- A live copper pipe, 30 mm across, slides through the rubber cone of a 35 kV arrester. This part keeps the air round the pipe free of electrical stress.
- Datum: x = 0 on the arrester's leg axis, X along the cone.
- Cone outside: 61.5 mm at x = 99.5, 39.9 mm at its tip, x = 203.2. The part ends flush with the tip and must leave about 2 mm of rubber there.
- Inner end: a conductive rubber seat, 33.5 mm bore, from a shoulder at x = 20 to x = 36. It is the part's only electrical contact and must grip it.
- Insulating rubber is injected round the rest and must bond to it without voids.
- It carries charging current only.
- 3,000 a year.

A metal wall at the pipe's own potential removes the field from the air gap. Stock 6063 tube, 35 × 1.5 mm, suits all the neighbours: its 32 mm bore clears the pipe by 1 mm all round, its outside is 1.5 mm over the rubber seat, and about 2.5 mm of rubber remains at the cone's tip.

It is sawn and faced to 183.2 mm, to run from the shoulder to the tip. The outer edge at the inner end has a 0.9 mm chamfer. That brings it down to 33.2 mm, so it enters the 33.5 mm seat without cutting it. The other edges are broken by 0.3 mm.

The outside is primed to bond with the injected rubber, except for the 16 mm in the seat. Primer there would cut off the only contact.

The model, in OpenSCAD:

```openscad
// Cone liner.

$fn = 96;

CONE_L = 103.7;
LIP_T = 1.5;
STEP_T = 2;
LINER_D = 35;
LINER_WALL = 1.5;
LINER_EDGE = 0.3;
LINER_X = 20;     // the liner's inner end
LINER_LEAD = 0.9; // its lead into the conductive rubber seat
FRONT_X = 96;
CONE_X = FRONT_X + LIP_T + STEP_T;
TIP_X = CONE_X + CONE_L;
LINER_BORE = LINER_D - 2 * LINER_WALL;

// The wall's section, as [radius, x], turned about the X axis.
module liner() {
    ro = LINER_D / 2;
    ri = LINER_BORE / 2;
    rotate([0, 90, 0])
        rotate_extrude()
            polygon([
                [ri + LINER_EDGE, LINER_X],
                [ro - LINER_LEAD, LINER_X],
                [ro, LINER_X + LINER_LEAD],
                [ro, TIP_X - LINER_EDGE],
                [ro - LINER_EDGE, TIP_X],
                [ri + LINER_EDGE, TIP_X],
                [ri, TIP_X - LINER_EDGE],
                [ri, LINER_X + LINER_EDGE]
            ]);
}

liner();
```
